- Middle gear in a cat toy's wheel drive: takes a reduction of 3 and passes on one of 2.67, on one axis.
- Datum: the inner stop face plus 0.1 mm; outward is positive (mm).
- Turns freely on a fixed 1 mm steel pin, between stops at −0.1 and 4.1.
- Driven by a nylon pinion: 9 teeth, module 0.3, shift 0.4, tip radius 1.77, centre distance 5.55, with teeth up to 1.2.
- Drives an acetal gear: 24 teeth, module 0.35, shift −0.2, tip radius 4.62, centre distance 5.92, lying from 1.75 to 3.85. All teeth 20°.
- The output axle, 2.4 across, passes at 5.92.
- About 1,330 rpm. Torque 7.5 mN m when a paw stops the wheel dead.
- Grease, room air, some damp. 200,000 a year.

The two reductions give 27 teeth of module 0.3 on the wheel and 9 of module 0.35 on the pinion. I mould both as one nylon piece, so no joint has to carry the torque.

The pinion's teeth decide the strength: 7.5 mN m / 1.575 mm = 4.8 N. Over the mating gear's 2.1 mm face, with a form factor of 0.3, that is 22 MPa, about half of what damp nylon bears. A profile shift of 0.4 thickens these teeth, and their roots are round.

The wheel is 1.2 mm wide. It has to end well before 1.75 mm, because the driven gear overlaps it. Its tip radius of 4.42 mm passes the axle with 0.3 mm to spare.

The pinion runs the full 4 mm, which gives the 1.06 mm bore a long bearing on the pin. A ring recess 0.3 mm deep in the wheel's face sinks the moulding gates below the stop face. The pinion's free end is chamfered so the driven gear slides on.

CAD program (FreeCAD, mm):

```python
"""Second cluster gear."""

import math

import FreeCAD as App
import Part
from FreeCAD import Vector

LEAD_IN, LEAD_ANGLE = 0.3, 30  # depth of every chamfer, and its angle in small bores
# Gears: module, teeth, shift, tip_r, root_r
SECOND_PINION = (0.35, 9, 0.4, 2.06, 1.17)
CLUSTER_WHEEL = (0.3, 27, -0.2, 4.42, 3.64)
PRESSURE_ANGLE = 20
SECOND_Z = 15.7
SECOND_W = 1.2
SECOND_END = 19.7
PIN_BORE = 1.06
GEAR_HUB_R = 1.3
GEAR_RIM_R = 2.85
GEAR_RECESS = 0.3
LEAD_FLARE = LEAD_IN * math.tan(math.radians(LEAD_ANGLE))


def polar(radius, angle):
    return Vector(radius * math.cos(math.radians(angle)), radius * math.sin(math.radians(angle)), 0)


def turned(*corners):
    """A solid of revolution about z through corners (radius, z)."""
    points = [Vector(r, 0, z) for r, z in corners]
    profile = Part.Face(Part.makePolygon(points + points[:1]))
    return profile.revolve(Vector(0, 0, 0), Vector(0, 0, 1), 360)


def bore(d, z0, z1):
    """A hole along z with a lead-in at z0."""
    return turned((0, z0), (d / 2 + LEAD_FLARE, z0), (d / 2, z0 + math.copysign(LEAD_IN, z1 - z0)), (d / 2, z1), (0, z1))


def gear_outline(gear):
    """Involute teeth with full round roots, the first of them on +x."""
    module, teeth, shift, tip_r, root_r = gear
    alpha, pitch_r, step = math.radians(PRESSURE_ANGLE), module * teeth / 2, 360 / teeth
    base_r, thick = pitch_r * math.cos(alpha), module * (math.pi / 2 + 2 * shift * math.tan(alpha))

    def half(radius):
        angle = math.acos(min(base_r / radius, 1))
        return math.degrees(thick / (2 * pitch_r) + math.tan(alpha) - alpha - math.tan(angle) + angle)

    roll = math.sqrt(tip_r**2 - base_r**2)
    flank = [math.hypot(base_r, roll * k / 4) for k in range(5)]
    neck_r = root_r / (1 - math.radians(step / 2 - half(base_r)))
    undercut = neck_r < base_r - 0.05  # a pinion's flank runs on radially, and lets the wheel's tip pass
    foot_r = neck_r if undercut else base_r
    edges = []
    for k in range(teeth):
        rise, fall = [[polar(r, k * step + way * half(r)) for r in (foot_r, *flank)] for way in (-1, 1)]
        if undercut:
            edges.append(Part.LineSegment(rise[0], rise[1]).toShape())
        edges.append(Part.Arc(rise[1], rise[2], rise[3]).toShape())
        edges.append(Part.Arc(rise[3], rise[4], rise[5]).toShape())
        edges.append(Part.LineSegment(rise[5], fall[5]).toShape())
        edges.append(Part.Arc(fall[5], fall[4], fall[3]).toShape())
        edges.append(Part.Arc(fall[3], fall[2], fall[1]).toShape())
        if undercut:
            edges.append(Part.LineSegment(fall[1], fall[0]).toShape())
        root = Part.Arc(fall[0], polar(root_r, (k + 0.5) * step), polar(foot_r, (k + 1) * step - half(foot_r)))
        edges.append(root.toShape())
    return Part.Face(Part.Wire(edges))


def pinion_teeth(gear, length):
    """Their ends are chamfered, so that the wheel slides into mesh."""
    r = gear[3]
    teeth = gear_outline(gear).extrude(Vector(0, 0, length))
    return teeth.cut(turned((r - LEAD_IN, length), (r + 1, length), (r + 1, length - LEAD_IN - 1)))


width = SECOND_W
pinion = SECOND_PINION
length = SECOND_END - SECOND_Z

gear = gear_outline(CLUSTER_WHEEL).extrude(Vector(0, 0, width))
gear = gear.fuse(pinion_teeth(pinion, length)).removeSplitter()
gear = gear.cut(turned((GEAR_HUB_R, 0), (GEAR_RIM_R, 0), (GEAR_RIM_R - LEAD_FLARE, GEAR_RECESS), (GEAR_HUB_R + LEAD_FLARE, GEAR_RECESS)))
gear = gear.cut(bore(PIN_BORE, 0, length))

result = gear
Part.show(result)
```
